The front cover of a wire-coating robot's hull keeps dust and knocks off its control box and nose camera. Datum: x forward from the stern, y from the centreline, z from the keel; mm.

- Covers x 566 to the nose, inside the hull's outline: x 1,000, y ±175, z 313.
- Stands on the lower shell's ledge at z 192, which rises at the rear to the roof.
- Inside: control box to x 915, y ±94, z 253; radio on top to z 275.
- A swinging arm needs an opening from above, to x 675, y -138 to 112.
- A winch's side plate stands up through the rear of the same opening, to x 575 with its screws, and out to y -145.
- The camera at x 950, z 243 looks forward through a tinted pane that wraps round the nose inside, z 226 to 260.
- Four M3 inserts: x 775, y ±161 and x 975, y ±67, z 202, facing outward and 33 degrees up.
- Sun, up to 55 °C. 40 a year.

Forty large covers a year don't pay for an injection mould. A vacuum-formed sheet needs only one simple tool, and ASA stands the sun; it is painted afterwards.

Forming asks for a shape that lifts off its tool. The sides lean in by 1.1 degrees, the eaves are bevelled and the creases of roof, eaves and nose are rounded to 6 mm outside. Those where the foot's bevel meets the sides and the roof are drawn sharp; the tool must round them too, by at least 3 mm. The wall is 2.5 mm.

Round the foot runs a bevel that leans in by 33 degrees. It lies square to the inserts, so the screws' heads sit flat on it, in 3.8 mm holes that allow for the sheet's scatter. The lower edge follows the ledge with a 0.7 mm seam.

The openings are routed after forming: the arm's well, to x 684, and a window band from z 232 to 254, which leaves 6 mm above and below to bond the pane. The roof falls toward the nose from about x 765, well above the radio. A shallow round groove crosses it at x 870.

The part in CadQuery (millimetres):

```python
"""Cowl."""

import math
import cadquery as cq

HULL_L, HULL_W, WALL = 1000, 175, 2.5  # length, half width, formed wall
PLAN = [(0, 150, 30), (62, HULL_W, 30), (850, HULL_W, 250), (968, 112, 80), (HULL_L, 50, 30)]  # half outline: x, y, corner radius
NOSE_PLAN = [(x, y, r if r > 50 else 0) for x, y, r in PLAN]  # with its tight corners left sharp
LEDGE_Z, ROOF_Z, COWL_X, SEAM = 192, 313, 566, 0.7
DRAFT, CREASE_R = 1.1, 6
BELT_HIGH = (572, 302, 682, LEDGE_Z, 55, 55)  # upper bevel of the belt, which is the lower shell: x and z before and after its sweep, and the two radii
BELT_TOP = (BELT_HIGH[0] + BELT_HIGH[1] - ROOF_Z, ROOF_Z, *BELT_HIGH[2:4], 9, 55)  # roof, slope and the ledge that the cowl stands on
COWL_BEVEL, COWL_IN, CABIN_IN, EAVE_Z, EAVE_FALL = 33, 4.5, 16, 295, 2.8  # lean of the bevel, insets, the eave and its fall to the nose
BROW = [(800, ROOF_Z, 600), (1020, 286, 0)]
COWL_SEAM_X, COWL_SEAM_D, COWL_SEAM_DEEP = 870, 3.175, 1  # groove across the cowl's roof
WINDOW_Z = (232, 254)
WINDOW_X = 716
WINDOW_RUN = 28
WINDOW_END_R, WINDOW_END_OUT = 16, 7
FRONT_WELL = [(504, -149, 8), (580, -149, 8), (587, -142, 8), (684, -142, 10), (684, 116, 10), (555, 116, 10), (540, 24, 10), (492, 24, 8), (492, -40, 8), (504, -52, 8)]
LUG_IN = 19
LUG_X = 775
LUG_RISE = 11
FAR = 1200


def rounded(points, close=True):
    """A wire through points (x, y) or (x, y, corner radius)."""
    ends, edges = [], []
    for k, (x, y, *r) in enumerate(points):
        p = cq.Vector(x, y, 0)
        if r and r[0]:
            a, b = ((cq.Vector(*points[i % len(points)][:2], 0) - p).normalized() for i in (k - 1, k + 1))
            half = a.getAngle(b) / 2
            ends.append((p + a * (r[0] / math.tan(half)), p + (a + b).normalized() * (r[0] / math.sin(half) - r[0]), p + b * (r[0] / math.tan(half))))
        else:
            ends.append((p, None, p))
    for k, (a, mid, b) in enumerate(ends):
        if mid is not None:
            edges.append(cq.Edge.makeThreePointArc(a, mid, b))
        if (close or k + 1 < len(ends)) and (ends[(k + 1) % len(ends)][0] - b).Length > 1e-6:
            edges.append(cq.Edge.makeLine(b, ends[(k + 1) % len(ends)][0]))
    return cq.Wire.assembleEdges(edges)


def shifted(points, by):
    """The same corners, moved to the right of their run."""
    out = []
    for k, (x, y, r) in enumerate(points):
        p = cq.Vector(x, y, 0)
        a = (p - cq.Vector(*points[k - 1][:2], 0)).normalized()
        b = (cq.Vector(*points[(k + 1) % len(points)][:2], 0) - p).normalized()
        q = p + cq.Vector(a.y + b.y, -a.x - b.x, 0) * (by / (1 + a.dot(b)))
        out.append((q.x, q.y, r and r + math.copysign(1, a.cross(b).z) * by))
    return out


def mirrored(half):
    """An outline that is symmetric about its first coordinate's zero."""
    return half + [(-a, *rest) for a, *rest in half[::-1]]


def prism(points, workplane, depth, taper=None):
    outline = rounded(points).moved(cq.Location(workplane.plane))
    return workplane.add(outline).toPending().extrude(depth, taper=taper)


def plan(inset, half=PLAN):
    return shifted(half + [(x, -y, r) for x, y, r in half[::-1]], inset)


def under(edge, lift):
    """The side view of what lies under a swept edge of the belt, lifted square to itself."""
    x0, z0, x1, z1, r0, r1 = edge
    return shifted([(-FAR, z0, 0), (x0, z0, r0), (x1, z1, r1), (FAR, z1, 0), (FAR, -FAR, 0), (-FAR, -FAR, 0)], -lift)


def across(points):
    return prism(points, cq.Workplane("XZ", origin=(0, FAR / 4, 0)), FAR / 2)


def tapered(inset, span, lean, half=PLAN):
    """The hull's outline over a span of heights, leaning in by an angle."""
    return prism(plan(inset, half)[::-1], cq.Workplane("XY", origin=(0, 0, span[0])), span[1] - span[0], lean)


def rim(inset, edge, lift, level=None):
    """The hull's outline at an inset, following a swept edge of the belt, or level."""
    corners, line = plan(inset), under(edge, lift)[:4]
    tail, side, high, low = 100, corners[1][1], line[0][1], line[3][1]
    bend = rounded([(tail, high), line[1], line[2], (LUG_X, low)], False).Edges()
    if level is not None:
        bend = [cq.Edge.makeLine(cq.Vector(e.startPoint().x, level, 0), cq.Vector(e.endPoint().x, level, 0)) for e in bend]
        high, low = level, level
    nose = rounded([(LUG_X, side), *corners[2:-2], (LUG_X, -side)], False)
    stern = rounded([(tail, -side), *corners[-2:], *corners[:2], (tail, side)], False)
    far, near = ([e.moved(cq.Location(cq.Plane.named("XZ", (0, y, 0)))) for e in bend] for y in (side, -side))
    stern = stern.moved(cq.Location(cq.Vector(0, 0, high)))
    nose = nose.moved(cq.Location(cq.Vector(0, 0, low)))
    return cq.Wire.assembleEdges([*stern.Edges(), *far, *nose.Edges(), *near])


def bevel(edge, inset, lean, t, lifts, span):
    """A solid whose flank leans in along a swept edge of the belt, between two lifts."""
    d0, d1 = (inset + h * math.tan(math.radians(lean)) + t / math.cos(math.radians(lean)) for h in lifts)
    rims = [rim(d0 - 4, edge, lifts[0], span[0]), rim(d0, edge, lifts[0]), rim(d1, edge, lifts[1]), rim(d1, edge, lifts[1], span[1])]
    return cq.Workplane(obj=cq.Solid.makeLoft(rims, True))


def border(faces):
    """The edges round a patch of faces."""
    edges = [e for f in faces for e in f.Edges()]
    return [e for e in edges if sum(e.isSame(other) for other in edges) == 1]


def cowl_form(t):
    skirt = bevel(BELT_HIGH, COWL_IN, COWL_BEVEL, t, (-8, 30), (150, 400)).intersect(across(under(BELT_HIGH, 28 - t)))
    cabin = tapered(CABIN_IN + t, (LEDGE_Z - 10, ROOF_Z + 20), DRAFT, NOSE_PLAN)
    eave = tapered(CABIN_IN + t * math.sqrt(2) - 130, (EAVE_Z - 130, EAVE_Z + 45), 45, NOSE_PLAN)
    eave = eave.rotate((BELT_HIGH[0] + 60, 0, EAVE_Z), (BELT_HIGH[0] + 60, 1, EAVE_Z), EAVE_FALL)
    brow = across(shifted([(COWL_X - 30, 170, 0), (COWL_X - 30, ROOF_Z, 0), *BROW, (BROW[-1][0], 170, 0)], t))
    house = cabin.intersect(eave).intersect(brow).solids().val()
    upper, top = ([f for f in house.Faces() if f.normalAt().z > up] for up in (0.2, 0.9))
    corners = [e for e in house.Edges() if e.BoundingBox().xmin > PLAN[3][0] - 10 and abs(e.Center().y) > 20 and e.BoundingBox().zlen > 8]
    house = house.fillet(CREASE_R - t, [e for e in border(upper) + border(top) if e.Center().x > COWL_X] + corners)
    return cq.Workplane(obj=house).union(skirt.intersect(brow))


def lug_places():
    """Where the cowl is screwed down, each with its outward direction as x."""
    corners = plan(LUG_IN)
    a, b = (cq.Vector(*corners[k][:2], 0) for k in (3, 4))
    way = (a - b).normalized()
    nose, out = b + way * 22, cq.Vector(way.y, -way.x, 0)
    spots = [(cq.Vector(LUG_X, HULL_W - LUG_IN, 0), cq.Vector(0, 1, 0)), (nose, out)]
    return [cq.Plane(origin=(p.x, side * p.y, LEDGE_Z), xDir=(n.x, side * n.y, 0), normal=(0, 0, 1)) for p, n in spots for side in (-1, 1)]


LUG_SCREW = (LUG_IN - COWL_IN - LUG_RISE * math.tan(math.radians(COWL_BEVEL)), 0, LUG_RISE)


def window_ends():
    """The rear tip of the window on each side: middle of its rounded end at the head."""
    side = HULL_W - CABIN_IN - 1 + WINDOW_END_OUT
    return [cq.Vector(WINDOW_X + WINDOW_END_R - 2, y, WINDOW_Z[1]) for y in (-side, side)]


def cowl_seam(form):
    """The middle line of the round groove, from eave to eave."""
    def over(y):
        plumb = cq.Edge.makeLine(cq.Vector(COWL_SEAM_X, y, FAR), cq.Vector(COWL_SEAM_X, y, 0))
        hit = max(plumb.intersect(form).Vertices(), key=lambda v: v.Z)
        point = hit.Center()
        normal = min(form.Faces(), key=lambda f: f.distance(hit)).normalAt(point)
        return point + normal * (COWL_SEAM_D / 2 - COWL_SEAM_DEEP), cq.Vector(0, normal.z, -normal.y)
    (top, _), (eave, fall) = over(0), over(HULL_W - CABIN_IN - 22)
    corner, end = (eave + fall * ((z - eave.z) / fall.z) for z in (top.z, EAVE_Z - 20))
    line = rounded(mirrored([(end.y, end.z, 0), (corner.y, corner.z, CREASE_R + 1)]), False)
    return line.moved(cq.Location(cq.Plane.named("YZ", (COWL_SEAM_X, 0, 0))))


outer = cowl_form(0)
cowl = (
    outer.cut(cowl_form(WALL))
    .cut(across(under(BELT_TOP, SEAM)))
    .cut(cq.Workplane("XY").box(COWL_X, FAR, FAR, centered=(False, True, False)))
    .cut(prism(FRONT_WELL, cq.Workplane("XY", origin=(0, 0, LEDGE_Z)), ROOF_Z + 1 - LEDGE_Z))
)

tip = window_ends()[0]
run, drop = cq.Vector(WINDOW_RUN, 0, 2 + WINDOW_Z[0] - WINDOW_Z[1]), cq.Vector(0, 0, -2)
cowl = cowl.cut(across([(tip.x, WINDOW_Z[1]), (tip.x, WINDOW_Z[1] - 2), (tip.x + WINDOW_RUN, WINDOW_Z[0]), (FAR, WINDOW_Z[0]), (FAR, WINDOW_Z[1])]))
for end in window_ends():
    for start, way in ((end, drop), (end + drop, run)):
        disc = cq.Face.makeFromWires(cq.Wire.makeCircle(WINDOW_END_R, start, cq.Vector(0, 0, 1)))
        cowl = cowl.cut(cq.Workplane(obj=cq.Solid.extrudeLinear(disc, way)))

for place in lug_places():
    screw = cq.Workplane(place).transformed(rotate=(0, 90 - COWL_BEVEL, 0), offset=LUG_SCREW)
    cowl = cowl.cut(screw.workplane(offset=1).circle(3.8 / 2).extrude(-(WALL + 2)))

seam = cowl_seam(outer.val())
groove = (
    cq.Workplane(cq.Plane(origin=seam.startPoint(), normal=seam.tangentAt(0)))
    .circle(COWL_SEAM_D / 2)
    .sweep(cq.Workplane(obj=seam), transition="transformed")
)
cowl = cowl.cut(groove)

result = cowl
```
